A pot placing machine for greenhouses stands on two long base members, one beside each column, and this is that member. Measured from the front leg's axis, the rear leg stands at 1200 mm, and both legs slide in 60 mm square sleeves welded to the member's ends. Two cross members, 60 wide and 80 high, are welded to its inner side at 615 and 855 mm; cables in 25 mm sleeves pass from them straight through to the column. The column's plate is welded to the outer side, between 450 and 990 mm on the right-hand member and between 585 and 885 mm on the left-hand one. The worst load is 3 kN down at 720 mm together with a 1 kN m couple from an emergency stop. The air is always damp. 80 are needed a year.

The load decides the section. 3 kN at 720 mm of a 1200 mm span gives 864 N m, and the couple adds up to 600. A tube 60 wide and 80 high with a 4 mm wall and rounded corners has a modulus of 22.0 cm³, so the stress is about 67 MPa, well inside S235. The 80 mm height also matches the cross members, which can then be welded flush.

The tube is sawn square to 1140 mm, the clear length between the sleeves, and needs no other shaping than drilling. Two 25 mm holes go through both side walls at mid-height for the cable sleeves, where bending stress is lowest. Against the damp I have the base galvanised, so a 12 mm hole goes through top and bottom 15 mm from each end. Without these the tube's ends, closed by the sleeves, would trap air and zinc.

The model, in build123d:

```python
"""Side rail. Y counts to the rear from a point 800 mm behind the front leg's axis, Z up from mid-height."""

from build123d import *

RAIL_W = 60
RAIL_H = 80
RAIL_WALL = 4
MEMBER_Y, CABLE_WAY = (-185, 55), 25
LEG_Y = (-800, 400)
SLEEVE_W = 60
RAIL_VENTS, RAIL_VENT_D = (LEG_Y[0] + 45, LEG_Y[1] - 45), 12  # for the zinc bath


def tube_section(w, h, wall):
    with BuildSketch(mode=Mode.PRIVATE) as section:
        RectangleRounded(w, h, 2 * wall)
        RectangleRounded(w - 2 * wall, h - 2 * wall, wall, mode=Mode.SUBTRACT)
    return section.sketch


def holes(points, way, d, depth, point=False):
    """Holes from points along way; a blind one ends in the drill's point."""
    places = [Plane(origin=p, z_dir=way) for p in points]
    add([Solid.make_cylinder(d / 2, depth, place) for place in places], mode=Mode.SUBTRACT)
    if point:
        add([Solid.make_cone(d / 2, 0, 0.3 * d, place.offset(depth)) for place in places], mode=Mode.SUBTRACT)


X, Y, Z = Vector(1, 0, 0), Vector(0, 1, 0), Vector(0, 0, 1)
ALONG_Y = Plane(origin=(0, 0, 0), x_dir=X, z_dir=-Y)  # sketches in x and z

with BuildPart() as rail:
    extrude(Pos(0, LEG_Y[0] + SLEEVE_W / 2, 0) * (ALONG_Y * tube_section(RAIL_W, RAIL_H, RAIL_WALL)), amount=LEG_Y[1] - LEG_Y[0] - SLEEVE_W, dir=Y)
    holes([(-RAIL_W / 2, y, 0) for y in MEMBER_Y], X, CABLE_WAY, RAIL_W)
    holes([(0, y, RAIL_H / 2) for y in RAIL_VENTS], -Z, RAIL_VENT_D, RAIL_H)

result = rail.part
```
